Please design the seal under a robot's base. A 1.9 mm steel plate, 183 mm across, closes a round opening in the cast underside and has to keep out dust and splashed water (IP54).

The casting has a seat 184 mm across and 6 mm deep, round a 164 mm opening. Six M4 screws hold the plate, on a 173 mm circle about the same centre, the first at 30°. Their heads stand 2.7 mm proud of the plate and must not touch the floor, so plate, seal and heads together have to stay within the 6 mm. The thin plate will bow a little between the screws. It comes off for service now and then. We build 400 bases a year.

The screws are 86.5 mm apart and the plate is thin, so the seal has to follow a bowed sheet. Solid rubber would be stiff under the screws and loose between them. I take firm closed-cell nitrile, which gives easily and doesn't soak up water.

The depth leaves 6 − 1.9 − 2.7 = 1.4 mm for the squeezed seal. Sheet of 1.5 mm pressed to 1 mm is squeezed by a third and keeps the heads 0.4 mm off the floor.

The ring is 183 mm outside, so it drops into the seat with 0.5 mm all round, and 164 mm inside, flush with the opening. That gives a land 9.5 mm wide. The six 4.5 mm holes leave at least 2.2 mm of foam on either side. It is a flat shape, cut from sheet.

The model, in FreeCAD:

```python
"""Bottom gasket."""

import math

import FreeCAD as App
import Part
from FreeCAD import Vector

CLEARANCE = {2.5: 2.9, 3: 3.4, 4: 4.5, 5: 5.5, 6: 6.6, 10: 11}  # ISO 273 medium
SPONGE_FREE = 1.5  # firm closed-cell nitrile of 0.55 g/cm3, which follows a sheet cover where it bows between its screws


def ring(circle, count):
    """Points of a bolt circle; they straddle the x axis."""
    start = 180 / count
    angles = [math.radians(start + 360 * k / count) for k in range(count)]
    return [Vector(circle / 2 * math.cos(a), circle / 2 * math.sin(a), 0) for a in angles]


BOTTOM_SEAT = 184
BOTTOM_MOUTH = 164
BOTTOM_BOLTS = ring(173, 6)

thick = SPONGE_FREE
outside = Part.makeCylinder(BOTTOM_SEAT / 2 - 0.5, thick)
inside = Part.makeCylinder(BOTTOM_MOUTH / 2, thick)

gasket = outside.cut(inside)
for p in BOTTOM_BOLTS:
    gasket = gasket.cut(Part.makeCylinder(CLEARANCE[4] / 2, thick, p))

result = gasket
Part.show(result)
```
